- Function: joins a toggle link to the fork of a piston rod, and is the inner race of two guide rollers.
- Datum: the link's centre plane; distances along the pin in mm.
- Link: 10 thick, bore 22.5, must be fixed to the pin.
- Fork cheeks: from 5.15 to 8.2 on each side. Bore 22 on the left, 24 on the right; the pin turns in both.
- Needles: 37 of 2 × 15.8 on each side, from 8.4 to 24.3, running directly on a 22 diameter.
- Housing walls: 25.8 either side.
- The pin is put in from the right, through both cheeks and the link.
- Load: 71.4 kN static from the link, half to each roller; 3 kN from the fork.
- Grease-packed. One per clamp, 1,000 clamps a year.

Needles run straight on the surface, so the pin is 100Cr6, turned, hardened and ground.

Bending is greatest in the middle of the link. Each half carries 35.7 kN with a lever of 16.35 − 2.5 = 13.85 mm, which makes 494 N·m, or 440 MPa on the 22.53 mm land. Hardened bearing steel has ample reserve.

The steps follow the way in. The leading end is 21.97 mm and passes the link freely. The middle land is 0.03 mm over the link's bore and presses in. A 23.97 mm collar then stops against the link's side, which sets the position without a gauge, and turns in the larger cheek. Behind it the pin returns to 21.97 mm for the second needle set.

At 50.2 mm long it stays 0.7 mm clear of each housing wall. Chamfers of 0.8 mm lead in the ends.

The part in CadQuery (millimetres):

```python
"""Fork pin."""

import cadquery as cq

LINK_THIN = 10
PIN_TIGHT, PIN_PLAY, PIN_CHAMFER, STEP_CHAMFER = 0.03, 0.03, 0.8, 0.3
FORK_BORES, LINK_SEAT_D, FORK_PIN_HALF = (22, 24), 22.5, 25.1  # left and right cheek
ROLLER_BEARING_BORE = 22  # DIN 5402
FORK_HALF_Y = 8.2
FORK_PIN_LANDS = [(FORK_BORES[0] - PIN_PLAY, -FORK_PIN_HALF, -LINK_THIN / 2), (LINK_SEAT_D + PIN_TIGHT, -LINK_THIN / 2, LINK_THIN / 2),
                  (FORK_BORES[1] - PIN_PLAY, LINK_THIN / 2, FORK_HALF_Y), (ROLLER_BEARING_BORE - PIN_PLAY, FORK_HALF_Y, FORK_PIN_HALF)]


def pin_profile(lands):
    """Both ends are chamfered, and so is each step up."""
    (d, start, _), (last, _, end) = lands[0], lands[-1]
    points = [(d / 2 - PIN_CHAMFER, start), (d / 2, start + PIN_CHAMFER)]
    for (a, _, z), (b, _, _) in zip(lands, lands[1:]):
        c = min(STEP_CHAMFER, (b - a) / 2)
        points += [(a / 2, z), *[(b / 2 - c, z)] * (c == STEP_CHAMFER), (b / 2, z + max(c, 0))]
    return [*points, (last / 2, end - PIN_CHAMFER), (last / 2 - PIN_CHAMFER, end)]


lands = FORK_PIN_LANDS

result = (
    cq.Workplane("XZ")
    .polyline([(0, lands[0][1]), *pin_profile(lands), (0, lands[-1][2])])
    .close()
    .revolve(360, (0, 0, 0), (0, 1, 0))
)
```
